All tubes of a water electrolyser enter through one end plate, which also clamps a pack whose frames bear on a 154 mm square. From its centre, twelve M8 rods stand 85.5 mm out on the four sides, at −47.5, 0 and +47.5 mm along each, and each pulls up to 4.17 kN through a stack of disc springs, 16 mm in diameter and 15 mm high as set, with 0.56 mm of travel left, which needs guiding. Seen from outside, G1/4 fittings with 9 mm of thread and flat bonded seals go at (−60, −60) and (60, 60) for potassium hydroxide at 80 °C, G1/8 fittings with 6 mm of thread at (55, −55) and (−55, 55) for hydrogen at 10 bar; O-rings seal the inner face, 8 mm pins slide through at (−69, 38) and (69, −38), and 300 plates are needed a year.

Alkali wets this plate, so it is 316L, ground flat for the seals on both faces, then drilled, milled and tapped. It is 190 mm square and 15 mm thick.

Pockets of 16.3 mm diameter and 13 mm depth guide the springs and save length. The floor left is 2 mm thick; the lowest disc bears on its rim, so shear is 4,170 / (π × 16 × 2) = 41 MPa. The springs stand 2 mm proud, more than their remaining travel, so the washer above always stays clear of the pocket. Each pocket leaves a wall of 1.35 mm to the plate's edge, or 0.6 mm at the chamfered face.

Across the centre line two pockets reduce the width to 157 mm. The rods' 1,465 N m less the pack's 963 leave 502 N m, or about 85 MPa, half the proof stress.

The ports are tapped 12.5 and 8.5 mm deep, beyond the threads' reach, with cores of 11.8 and 8.8 mm running through. Their mouths have only 0.25 mm of chamfer, to keep the seals' seats whole. The pin holes are 8.4 mm.

CAD program (CadQuery, mm):

```python
"""Port plate."""

import math
import cadquery as cq

END_W = 190
END_T = 15
END_R = 10
END_CHAMFER = 0.5  # on the rims; also at the mouths of plain holes
ROD_HOLE = 9
ROD_STEP = 47.5
ROD_OFFSET = 85.5
POCKET_D, POCKET_H = 16.3, 13
POCKET_CHAMFER = 0.25
LIQUID_OFFSET = 60
GAS_OFFSET = 55
INLET, OUTLET = (-LIQUID_OFFSET, -LIQUID_OFFSET), (LIQUID_OFFSET, LIQUID_OFFSET)
GAS_OUTLET, GAS_PLUGGED = (GAS_OFFSET, -GAS_OFFSET), (-GAS_OFFSET, GAS_OFFSET)
LIQUID_PORTS = [INLET, OUTLET]
GAS_PORTS = [GAS_OUTLET, GAS_PLUGGED]
PLAY = 0.4  # on the diameter, round the guide pins
PIN_D = 8
PIN_HOLE = PIN_D + PLAY
PIN_X, PIN_Y = 69, 38
PINS = [(-PIN_X, PIN_Y), (PIN_X, -PIN_Y)]
PORT_CHAMFER = 0.25  # stays inside the lip
LIQUID_FITTING = dict(name="G1/4", thread=13.16, pitch=1.337, engaged=9, tapped=12.5, core=11.8, hex_h=8, hex_af=19,
                      nut_thread=14.3, body_top=23.5, nut_af=17.5, nut_h=14.5, top=31, tube=9.6, tube_depth=17, bore=7.1)
GAS_FITTING = dict(name="G1/8", thread=9.73, pitch=0.907, engaged=6, tapped=8.5, core=8.8, hex_h=6, hex_af=14.3,
                   nut_thread=11.1, body_top=19, nut_af=14.3, nut_h=12.5, top=26.5, tube=6.4, tube_depth=15, bore=4.8)
FITTED_PORTS = [(LIQUID_FITTING, LIQUID_PORTS), (GAS_FITTING, GAS_PORTS)]
ROD_ROW = (-ROD_STEP, 0, ROD_STEP)
RODS = ([(a, ROD_OFFSET) for a in ROD_ROW] + [(ROD_OFFSET, -a) for a in ROD_ROW]
        + [(-a, -ROD_OFFSET) for a in ROD_ROW] + [(-ROD_OFFSET, a) for a in ROD_ROW])  # clockwise from the top left


def mouths(faces, diameter):
    """The edges at which holes of this diameter open in the faces."""
    return faces.edges("%CIRCLE").filter(lambda e: math.isclose(2 * e.radius(), diameter, abs_tol=1e-6))


def end_plate():
    """What both end plates share: the outline and the rod holes."""
    return (
        cq.Workplane("XY")
        .rect(END_W, END_W)
        .extrude(END_T)
        .edges("|Z")
        .fillet(END_R)
        .copyWorkplane(cq.Workplane("XY", origin=(0, 0, END_T)))
        .pushPoints(RODS)
        .hole(ROD_HOLE)
        .faces("|Z")
        .edges()
        .chamfer(END_CHAMFER)
    )


port_face = cq.Workplane("XY", origin=(0, 0, END_T))

# the guide pins slide through these
plate = end_plate().copyWorkplane(port_face).pushPoints(PINS).hole(PIN_HOLE)
plate = mouths(plate.faces("|Z"), PIN_HOLE).chamfer(END_CHAMFER)

# pockets of the disc springs
plate = plate.copyWorkplane(port_face).pushPoints(RODS).hole(POCKET_D, POCKET_H)
plate = mouths(plate.faces(">Z"), POCKET_D).chamfer(POCKET_CHAMFER)

for fitting, ports in FITTED_PORTS:  # ports G1/4 and G1/8
    plate = plate.copyWorkplane(port_face).pushPoints(ports).hole(fitting["core"])
    plate = plate.copyWorkplane(port_face).pushPoints(ports).hole(fitting["thread"], fitting["tapped"])
    plate = mouths(plate.faces(">Z"), fitting["thread"]).chamfer(PORT_CHAMFER)
    plate = mouths(plate.faces("<Z"), fitting["core"]).chamfer(END_CHAMFER)

result = plate
```
